A 3.7 V lithium pouch cell, 17.5 mm wide, lies 5.3 mm below a circuit board full of solder joints. In a crash the two must never make contact. Design the barrier that stays on the board's underside.

Measure from the board's centre, with y along the craft. The board's edges are arcs of 18.7 mm radius about x and y ±23, and nothing may overhang them. Frame rails run along y with inner faces at x ±9.1, their tops only 0.2 mm below the board. The frame keeps the cell off the joints near the board's ends, so leave free the power joints at x ±3, y 15.2, the antenna joint at x -3.1, y -15.6, and the motor sockets, which begin at x ±12. Expect warmth from the electronics and knocks from 1 m falls. Quantity: 200,000 a year.

At 3.7 V any plastic film insulates, so the thickness is there against puncture by solder points. I choose self-adhesive PET, 0.2 mm thick, die cut from the roll.

The film is 16 mm wide. That leaves 1.1 mm to each rail; on top of the rails it would fill the whole 0.2 mm gap and could lift the board. At 24 mm long it ends at y ±12, more than 3 mm short of the centres of the power and antenna joints.

The corners have a 2 mm radius. Square ones would lie 18.6 mm from the rotor axes and just overhang the board's 18.7 mm arcs. Rounded, they stay 0.7 mm inside, where nothing can catch and peel them.

The part in build123d (millimetres):

```python
"""Insulating film."""

from build123d import *

FILM_W, FILM_L, FILM_T, FILM_CORNER = 16, 24, 0.2, 2

with BuildPart() as film:
    with BuildSketch():
        RectangleRounded(FILM_W, FILM_L, FILM_CORNER)
    extrude(amount=FILM_T)

result = film.part
```
